- Moving plate of a spring-applied brake, between a friction disc and an electromagnet. It slides 0.12 mm along the shaft and must not turn.
- Datum: the shaft axis; angles as seen from the disc's side.
- Magnet: ring poles from 13 to 24.4 and from 36.4 to 48 across. About 0.39 mWb passes through the plate between them when it is pulled.
- Springs: six, 4 across, on a radius of 21.1 at 0°, 60° and so on; 137 N together.
- Fixed spacers: six, 5 across, on the same radius at 30°, 90° and so on. They are ground to the measured thickness of plate and disc together, plus the gap of 0.12 mm.
- Disc: rubs from 30 to 36.4 across, with up to 0.8 Nm on this plate. Play against turning up to 0.5°.
- Shaft: 12 across. Surrounding bore: 49.7.
- 50,000 a year.

The plate carries flux and friction, so it is soft steel, DC01, pierced and blanked, then ground on both faces: a gap of 0.12 mm leaves no room for a bowed plate. 

Thickness follows from the flux. At the inner pole's edge, 24.4 mm across, it crosses π × 24.4 × 3.2 = 245 mm², about 1.6 T. At 2.5 mm it would be 2 T, and the steel would saturate.

The outside matches the outer pole at 48 mm; the 14 mm bore clears the shaft by 1 mm.

Six notches, open to the rim, let the spacers through. Three are 5.15 mm wide and take the torque, about 13 N each, with 0.4° of play. The other three are 5.6 mm wide and never touch, so small errors in the spacers' positions round the circle can't jam the plate. Errors toward the shaft could: with their round ends centred on the spacers, the 5.15 mm notches would leave only 0.075 mm there, and spacers with 3.2 mm bores can sit 0.1 mm off on their M3 screws. If all three sat that far in, they would pinch the plate, and the brake might stick. So these three notches go 0.2 mm deeper, to a radius of 18.3 mm, which leaves the spacers 0.275 mm; the rubbing ring ends at 18.2. All end outside the rubbing ring.

The model, in OpenSCAD:

```openscad
// Armature.

$fn = 192;

BRAKE_D = 48;
BRAKE_CIRCLE = 42.2;
SPACER_ANGLE = 90;
MOUNT_ANGLE = 30;
ARMATURE_T = 3.2;
ARMATURE_BORE = 14;
GUIDE_NOTCH = 5.15;
GUIDE_DEEPER = 0.2;  // keeps the round ends off spacers that sit toward the shaft
FREE_NOTCH = 5.6;

// Three slots from the brake's screw circle, or so much deeper, out through the rim.
module notches(width, angle, deeper = 0) {
    for (i = [0 : 2])
        rotate(angle + i * 120)
            translate([BRAKE_CIRCLE / 2 - deeper, 0])
                hull() {
                    circle(d = width);
                    translate([6, 0]) circle(d = width);
                }
}

linear_extrude(ARMATURE_T)
    difference() {
        circle(d = BRAKE_D);
        circle(d = ARMATURE_BORE);
        notches(GUIDE_NOTCH, SPACER_ANGLE, GUIDE_DEEPER);
        notches(FREE_NOTCH, MOUNT_ANGLE);
    }
```
